A gearmotor in a combat robot is held firmly at its gearbox, but its tail needs a cushioned rest against a cross tube. Make that rest; we need one a year.

From the motor's axis, the steel motor body has a radius of 19.25 mm, and the flat packing in front of the tube begins 22.5 mm behind the axis. The tube is 38.1 mm high, centred on the axis. A steel band 12.7 mm wide goes round motor and tube and draws them together, with the rest inside it.

The gearbox end takes the torque. Here only knocks matter: take 40 N, ten times the gearmotor's weight. When a chain is tensioned, the motor moves by up to 2 mm either way, toward the tube or away from it, and the rest should travel with it. The packing is then made up from 0.76 mm sheets to fill the gap; the 22.5 mm above is with three of them.

Something soft has to sit between a round motor and a flat face. A rubber block with one hollow side does it, laser-cut in profile from 12 mm sheet, which needs no mould. The sheet's thickness becomes the block's width, just inside the 12.7 mm band.

The hollow has the motor's own radius of 19.25 mm, so the block can be glued to the motor and moves along with it. It is 20 mm high. The rubber is 3.3 mm thick at the middle and 6.1 mm at the edges, where it keeps the motor from rolling up or down. Over 12 x 20 mm, 40 N presses with under 0.2 MPa, which rubber takes easily.

The model, in CadQuery:

```python
"""Saddle. Rubber, glued to the lift motor, whose axis is z."""

import math
import cadquery as cq

HINGE_X = -67.5
TUBE_W = 19.05
MIDDLE_X = 120.65
MIDDLE_FRONT = MIDDLE_X - TUBE_W / 2
FLUX_RING_D = 38.5
PITCH = 6.35
MOTOR_TEETH, COUNTER_BIG_TEETH, SHORT_LINKS = 10, 24, 30
COUNTER_SMALL_TEETH, WEDGE_TEETH, LONG_LINKS = 13, 26, 56
SADDLE_W, SADDLE_H = 12, 20
PACKER_T = 0.76
PACKERS = 3


def pitch_radius(teeth):
    return PITCH / 2 / math.sin(math.pi / teeth)


def centre_distance(teeth_1, teeth_2, links):
    """The distance between two sprockets at which a chain of so many links is taut."""
    distance = links * PITCH / 2
    for _ in range(30):
        lean = math.asin((pitch_radius(teeth_1) - pitch_radius(teeth_2)) / distance)
        distance = PITCH * (links - (teeth_1 + teeth_2) / 2 - (teeth_1 - teeth_2) * lean / math.pi) / 2 / math.cos(lean)
    return distance


LONG_CHAIN, SHORT_CHAIN = (COUNTER_SMALL_TEETH, WEDGE_TEETH, LONG_LINKS), (COUNTER_BIG_TEETH, MOTOR_TEETH, SHORT_LINKS)
COUNTER_X = HINGE_X + centre_distance(*LONG_CHAIN)
LIFT_X = COUNTER_X + centre_distance(*SHORT_CHAIN)
SADDLE_BACK = MIDDLE_FRONT - PACKERS * PACKER_T

flux_ring = cq.Workplane("XY").circle(FLUX_RING_D / 2).extrude(SADDLE_W)
saddle = (
    cq.Workplane("XY")
    .box(SADDLE_BACK - LIFT_X, SADDLE_H, SADDLE_W, centered=(False, True, False))
    .cut(flux_ring)
)

result = saddle
```
